A trailer's nose rests on a short tower that swivels freely and tilts 10 degrees on a 40 mm steel ball with a 26 mm neck. The part wanted keeps the ball down and stops the tilt. From the ball's centre, the steel socket round it is 60 mm across and has a 52 mm bore, a floor 25.5 mm below and a rim 17 mm above, with four M8 threads through its wall at 10 mm above. A bronze cup, 39.95 mm across, carries the ball from the floor up to 8 mm below centre. At full tilt the tower's 48.3 mm foot comes down flat on a plane 17.5 mm above centre. It then presses with up to 26 kN near the edge, while the ball pulls up with 22.5 kN. Greased, outdoors, 1,000 a year.

Two large opposite forces arise about 25 mm apart, so the best path between them is one solid piece. The foot lands on the ring's top, 0.5 mm above the socket's rim, and the ball pulls under the ring's throat. The set screws in the socket carry neither force.

The throat is 33.4 mm wide. It holds the ball on 380 mm², about 59 MPa on average, and still lets the neck tilt 10 degrees. This calls for tempered 42CrMo4, turned from bar.

Below the ball's centre a 40.1 mm bore takes ball and cup from underneath. The skirt stands on the socket's floor, making the ring 43 mm tall, and its 51.85 mm outside leads the tilting moment into the socket over that height. A groove 8.2 mm high and 1.9 mm deep receives the M8 set screws, which only stop the ring from being lifted out.

CAD program (CadQuery, mm):

```python
"""Retaining ring. The foot leans on its top and the ball pulls up under its throat, so the set screws carry neither; its skirt stands on the socket's floor and leads the tilt into the socket."""

import math
import cadquery as cq

CHANNEL_Z = 158.5
PIVOT_Z = 192
BASE_T = 8
SOCKET_D = 60
SOCKET_SCREW_Z = 202
SOCKET_SCREW_L = 6
SEAT_R = 20.05
RING_D = 51.85
RING_TOP = 17.5
RING_THROAT = 33.4

CUP_FLOOR = CHANNEL_Z + BASE_T - PIVOT_Z
RING_GROOVE = (SOCKET_SCREW_Z - PIVOT_Z - 4.1, SOCKET_SCREW_Z - PIVOT_Z + 4.1)
RING_GROOVE_D = SOCKET_D - 2 * SOCKET_SCREW_L
RING_THROAT_W = math.sqrt(SEAT_R**2 - (RING_THROAT / 2) ** 2)

r, groove = RING_D / 2, RING_GROOVE_D / 2
ring = (
    cq.Workplane("XZ")
    .polyline([
        (SEAT_R + 0.5, CUP_FLOOR),
        (r - 0.5, CUP_FLOOR),
        (r, CUP_FLOOR + 0.5),
        (r, RING_GROOVE[0]),
        (groove, RING_GROOVE[0]),
        (groove, RING_GROOVE[1]),
        (r, RING_GROOVE[1]),
        (r, RING_TOP - 0.3),
        (r - 0.3, RING_TOP),
        (RING_THROAT / 2 + 1.5, RING_TOP),
        (RING_THROAT / 2, RING_THROAT_W),
        (RING_THROAT / 2 - 2, 0),
        (SEAT_R, 0),
        (SEAT_R, CUP_FLOOR + 0.5),
    ])
    .close()
    .revolve(360, (0, 0, 0), (0, 1, 0))
    .cut(cq.Workplane("XY").sphere(SEAT_R))
)

result = ring
```
